- Closes the opening where twelve cables enter the back of an electrical cabinet under a cart.
- Opening: 116 × 46 with 6 mm corners, in a 2 mm steel wall. There are two, left and right, mirrored about the cart's centre.
- Cables come from a duct in two rows, 11 above and 11 below the opening's centre.
- Across the opening, from its centre: power cables up to 19 mm at −46, −22 and 2; signal cables up to 8 mm at 22, 36 and 50.
- Many cables are thinner; they get sleeves.
- Must keep dust out, and sheet edges off the cables, under constant vibration. 0 to 50 °C.

Twelve separate glands would not fit in 116 × 46. One soft plate with a hole for each cable does, and it also keeps them apart.

I cut it from 4 mm EPDM sheet, which stands warmth and ageing and gives a little as the cables shake. At 20 a year a mould or a punch would not pay, so the laser cuts outline and holes together.

The plate is 132 × 62, 8 mm larger than the opening all round. That rim is glued to the cabinet's wall. The holes are 18 and 7 mm, 1 mm smaller than the largest cables, so that the rubber squeezes them. Thinner cables are sleeved up to 19 and 8 mm. Holes of 19 and 8 mm would put no squeeze on the cables, and let dust past them as they shake. The thinnest web, 4 mm, is left between the two rows of power cables. All holes stay at least 3 mm inside the steel's edge, and the 19 mm cables that stretch them 2.5 mm, so no cable touches it.

Both rows are alike, so the same plate turned half round fits the mirrored opening. One part serves both sides.

The model, in CadQuery:

```python
"""Back entry."""

import cadquery as cq

SIDES = (-1, 1)
LANE_PITCH = 22
LANES = [(-46, 19), (-22, 19), (2, 19), (22, 8), (36, 8), (50, 8)]
ENTRY_T = 4
ENTRY_RIM = 8
SQUEEZE = 1  # the holes are this much smaller than the cables or their sleeves, and keep dust out
BACK_ENTRY, BACK_HOLES = (116, 46), [(x, s * LANE_PITCH / 2, d - SQUEEZE) for s in SIDES for x, d in LANES]

window = BACK_ENTRY
at = BACK_HOLES

plate = (
    cq.Workplane("XY")
    .box(window[0] + 2 * ENTRY_RIM, window[1] + 2 * ENTRY_RIM, ENTRY_T, centered=(True, True, False))
    .edges("|Z")
    .fillet(8)
)
for x, y, d in at:
    plate = plate.cut(cq.Workplane("XY").center(x, y).circle(d / 2).extrude(ENTRY_T))

result = plate
```
